Each side of our tracked robot needs a carrier between the thin hull and the running gear; 120 a year. Places are x/z in mm, forward and up from the floor at the track's rear.

It locates the M16 drive axle at 148/141, adjustable 8 each way along a line rising 24° forward, with a draw block on two M5 screws 63 behind it and 24 apart; the motor at 536.3/313.9 (60 pilot, four M8 at 45° on a 110 circle); 25 mm stubs at 727/266 and 1150/232; and posts with 18 pilots at 335.8/235.6, 444.4/262, 657.2/362.5, 796.8/362.5, 896.2/361.2 and 1082/280. The first two carry the motor shaft's outer bearing.

The hull has M10 nuts at 353/150, 250/245, 205/370, 870/215, 960/315, 1215/280, 1355/370, 689/392 and 765/392. The last two clamp a wheel slide that needs backing up to z 514.

Chain and track together load the axle with 5 kN. Expect mud and water.

The plate's work is to keep axle, motor and posts in line, so everything sits on one flat piece of 6 mm 6061-T6. It is laser-cut; the seats for motor, posts and first stub are then circle-milled in one set-up, because the bearings of the motor's shaft depend on their spacing.

The axle gets a slot 16.4 wide with 16 between its end centres, tilted 24°, which gives the 8 mm each way. The tail is at least 40 wide there, so (40 − 16.4) × 6 = 142 mm² remains, and 5 kN gives 35 MPa.

The first stub's hole is a close 25 mm. The second has 25.4, so that two fixed stubs never fight over their spacing. The M10 holes are 11 mm and leave it to the first stub to place the plate.

A tower rises to z 525 behind the wheel slide. Elsewhere the top stays at 395. Four windows between the load points take out about 0.7 kg. Anodising protects the rest; the fits are masked.

The part in CadQuery (millimetres):

```python
"""Frame plate, drawn flat: x is the brief's x, y is the brief's z, and the thickness lies along the program's z."""

import math
import cadquery as cq


def polar(at, length, angle):
    return (at[0] + length * math.cos(math.radians(angle)), at[1] + length * math.sin(math.radians(angle)))


CLEAR = {3: 3.4, 4: 4.5, 5: 5.5, 6: 6.6, 8: 9, 10: 11, 16: 17}
STUB_D = 25
MID_X = 727
DRIVE_AT = (148, 141)
ARM_SLOPE, CHAIN_CENTRES = 24, 425
MOTOR_AT = polar(DRIVE_AT, CHAIN_CENTRES, ARM_SLOPE)
ROCKER_AT = (MID_X, 266)
ROCKER_SPAN = 147
ROCKER_DROP = 156
PAIR_AT = [(MID_X + s * ROCKER_SPAN, ROCKER_AT[1] - ROCKER_DROP) for s in (-1, 1)]
UPPER_AT = (MID_X, 472)
CRANK_AT = (1150, 232)
EAR_AT = (1160, 352)
DAMPER_L = 264  # eye to eye, standing
DAMPER_TOP = [polar(PAIR_AT[0], DAMPER_L, 73), polar(PAIR_AT[1], DAMPER_L, 107), polar(EAR_AT, DAMPER_L, 178)]
FRAME_BOLTS = [(353, 150), (250, 245), (205, 370), (870, 215), (960, 315), (1215, 280), (1355, 370)]
SPARE_HOLES = [(340, 165), (339, 147), (371, 163), (398, 170)]
SLIDE_BOLT = (38, -80)
SLIDE_BOLTS = [(MID_X + s * SLIDE_BOLT[0], UPPER_AT[1] + SLIDE_BOLT[1]) for s in (-1, 1)]


def on_arm(along, across=0):
    return polar(polar(DRIVE_AT, along, ARM_SLOPE), across, ARM_SLOPE + 90)


ARM_POSTS = [(210, 10), (320, -10)]  # from the axle, along and across its line to the motor
POST_AT = [on_arm(*p) for p in ARM_POSTS]
KNOB_AT = [POST_AT[0], (1082, 280)]
ARM_TIP = 70
ARM_TIP_HALF = 20
AXLE_SLOT = 8
BLOCK_AT = -63
BLOCK_HOLE = 12
FRAME_T = 6
PILOT_D = 18
MOTOR_PCD = 110
MOTOR_PILOT = 60


def outline(*corners):
    """A plate through corners (x, y, radius)."""
    body = cq.Workplane("XY").polyline([c[:2] for c in corners]).close().extrude(FRAME_T)
    for x, y, radius in corners:
        body = body.edges(cq.selectors.NearestToPointSelector((x, y, FRAME_T / 2))).fillet(radius)
    return body


MOTOR_SCREWS = [polar(MOTOR_AT, MOTOR_PCD / 2, 45 + 90 * k) for k in range(4)]
POST_FEET = [*POST_AT, *DAMPER_TOP, KNOB_AT[1]]

FRAME_TOP = 395
FRAME_WINDOWS = [[(400, 187), (560, 187), (620, 245), (520, 240)], [(905, 187), (1100, 187), (1100, 235), (1040, 235), (1020, 275), (905, 275)],
                 [(235, 280), (420, 290), (420, 365), (235, 365)], [(1245, 290), (1330, 290), (1330, 365), (1200, 365), (1200, 315)]]

tip = [(*on_arm(-ARM_TIP, s * ARM_TIP_HALF), 6) for s in (1, -1)]
plate = outline(*tip, (295, 150, 20), (315, 120, 12), (385, 120, 12), (400, 135, 20), (1130, 135, 40), (1240, 262, 30), (1340, 262, 15), (1380, 325, 15), (1380, FRAME_TOP, 15),
                (835, FRAME_TOP, 30), (775, 525, 25), (679, 525, 25), (619, FRAME_TOP, 30), (180, FRAME_TOP, 15), (180, 255, 30))
for window in FRAME_WINDOWS:
    plate = plate.cut(outline(*[(*p, 8) for p in window]))

for places, d in [
    (FRAME_BOLTS + SLIDE_BOLTS, CLEAR[10]),
    (SPARE_HOLES, 6),
    (POST_FEET, PILOT_D),
    (MOTOR_SCREWS, CLEAR[8]),
    ([MOTOR_AT], MOTOR_PILOT),
    ([ROCKER_AT], STUB_D),
    ([CRANK_AT], STUB_D + 0.4),
    ([on_arm(BLOCK_AT, s * BLOCK_HOLE) for s in (-1, 1)], 5),  # M5
]:
    plate = plate.pushPoints(places).circle(d / 2).cutBlind(FRAME_T)

# The rear axle's slot
plate = plate.pushPoints([DRIVE_AT]).slot2D(2 * AXLE_SLOT + 16.4, 16.4, ARM_SLOPE).cutBlind(FRAME_T)

result = plate
```
